Cables run up inside the hollow lower arm of a painting robot, and an opening near each end of the arm's side gives access to them. One part has to close both.

- The arm's machined seat is a tapered slot shape: end radii of 76 and 66 mm, with centres 632 mm apart.
- The outer 16 mm of the seat is a solid land that can be tapped.
- Cover and arm must meet metal to metal, with the seal inside the fastenings.
- Overpressure inside: up to 0.3 bar.
- The arm swings at 185°/s, so mass counts.
- It is wiped down with solvent, and nothing should stand proud to catch paint or hoses.
- Sealing to IP66; 400 a year.

Mass and sealing decide this cover. It is an A356 sand casting, 11 mm high, with a 7 mm deep pocket that leaves a 4 mm wall. Against a solid plate the pocket saves about 1.5 kg. At the wide end the wall spans 120 mm, and 0.3 bar bends it with 0.03 × 120² / (2 × 4²) = 14 MPa.

The 16 mm rim is faced, then grooved for a 2 mm O-ring. The groove is 2.5 mm wide and 1.6 mm deep, so the cord is squeezed by 20% when metal meets metal. It runs 12.5 mm inside the edge, within the line of screws.

Sixteen M5 screws hold the rim, no more than about 130 mm apart. Pressure loads each with only some 160 N. The outer edge is rounded at 5.5 mm for hoses and wiping cloths. In counterbores 5 mm deep the heads would end level with the top face, but show by about 1 mm where the edge is rounded, and hoses and cloths could catch on them. So the counterbores are 6.5 mm deep: the heads end 1.5 mm under the top face, and nothing stands proud. This leaves 4.5 mm under the heads. The 16 mm long screws reach 11.5 mm into the arm, so its designer is asked for threads 13 mm deep, in holes drilled 15 mm deep.

The part in FreeCAD (millimetres):

```python
"""Arm cover."""

import math
import FreeCAD as App
import Part
from FreeCAD import Vector

DRAFT = 1.5
CLEAR = {3: 3.4, 4: 4.5, 5: 5.5, 6: 6.6, 8: 9, 10: 11, 12: 13.5, 16: 18}
COUNTERBORE = {3: 6, 4: 8, 5: 10, 6: 11, 8: 15, 10: 18, 16: 32}
O_GROOVE, O_DEPTH = {1: 1.5, 1.5: 2, 2: 2.5}, 0.8  # an O-ring's groove: width for each cord, depth as a share of it


def polar(radius, angle):
    return radius * math.cos(math.radians(angle)), radius * math.sin(math.radians(angle))


def cover_ring(outline, inset):
    """In the rim of a long cover, inside its screws. The rim seats metal to metal, and bows 0.02 between screws, against the cord's 0.4 of squeeze."""
    length, radii = outline
    cord = 2
    return cord, (length, tuple(radius - inset for radius in radii))


def slot_spots(length, radii, inset, along, ends):
    """Screws round a tapered slot that runs from the origin along +x: at these shares of its sides, and at these angles on its ends."""
    sides = [(length * t, way * (radii[0] + (radii[1] - radii[0]) * t - inset)) for way in (1, -1) for t in along[::way]]
    return (*sides, *(polar(radii[0] - inset, 180 + a) for a in ends), *((length + x, y) for x, y in (polar(radii[1] - inset, a) for a in ends)))


ARM_COVER, ARM_COVER_HIGH, ARM_RIM = (632, (76, 66)), 11, 16
ARM_COVER_SPOTS = slot_spots(*ARM_COVER, 7, (0.02, 0.21, 0.4, 0.6, 0.79, 0.98), (-32, 32))
ARM_COVER_BOLT, ARM_COVER_GRIP = 5, 4.5  # the heads end below the rounded edge
ARM_RING = cover_ring(ARM_COVER, 12.5)
COVER_WALL = 4


def grooved(part, ring):
    cord, outline = ring
    width, depth = O_GROOVE[cord], O_DEPTH * cord
    outer = Part.Face(slot(*outline, -width / 2)).extrude(Vector(0, 0, depth))
    inner = Part.Face(slot(*outline, width / 2)).extrude(Vector(0, 0, depth))
    return part.cut(outer.cut(inner))


def cleared(part, spots, d, grip, counterbore):
    """Clearance holes, with a counterbore that reaches so far above the heads' seat."""
    drills = []
    for x, y in spots:
        hole = Part.makeCylinder(CLEAR[d] / 2, grip + counterbore, Vector(x, y, 0))
        seat = Part.makeCylinder(COUNTERBORE[d] / 2, counterbore, Vector(x, y, grip))
        drills.append(hole.fuse(seat))
    return part.cut(drills)


def slot(length, radii, inset=0, z=0):
    """A tapered slot from the origin along +x."""
    angle = math.degrees(math.acos((radii[0] - radii[1]) / length))
    (ax, ay), (bx, by) = (polar(r - inset, angle) for r in radii)
    a0, a1 = Vector(ax, ay, z), Vector(ax, -ay, z)
    b0, b1 = Vector(length + bx, -by, z), Vector(length + bx, by, z)
    return Part.Wire([
        Part.Arc(a0, Vector(inset - radii[0], 0, z), a1).toShape(),
        Part.LineSegment(a1, b0).toShape(),
        Part.Arc(b0, Vector(length + radii[1] - inset, 0, z), b1).toShape(),
        Part.LineSegment(b1, a0).toShape(),
    ])


def drafted_slot(outline, inset, high, draft, radius):
    """A tapered slot with drafted sides and a rounded top edge."""
    lean = high * math.tan(math.radians(draft))
    body = Part.makeLoft([slot(*outline, inset), slot(*outline, inset + lean, high)], True, True)
    top = [e for e in body.Edges if e.CenterOfMass.z > high - 0.01]
    return body.makeFillet(radius, top)


def cover_skin(outline, high):
    """A long cast cover with rounded edges."""
    return drafted_slot(outline, 0, high, 2 * DRAFT, high / 2)


def cover_room(outline, high, rim):
    return drafted_slot(outline, rim, high - COVER_WALL, 4 * DRAFT, 3)


cover = cover_skin(ARM_COVER, ARM_COVER_HIGH).cut(cover_room(ARM_COVER, ARM_COVER_HIGH, ARM_RIM))
cover = cleared(cover, ARM_COVER_SPOTS, ARM_COVER_BOLT, ARM_COVER_GRIP, ARM_COVER_HIGH)
cover = grooved(cover, ARM_RING)

result = cover
Part.show(result)
```
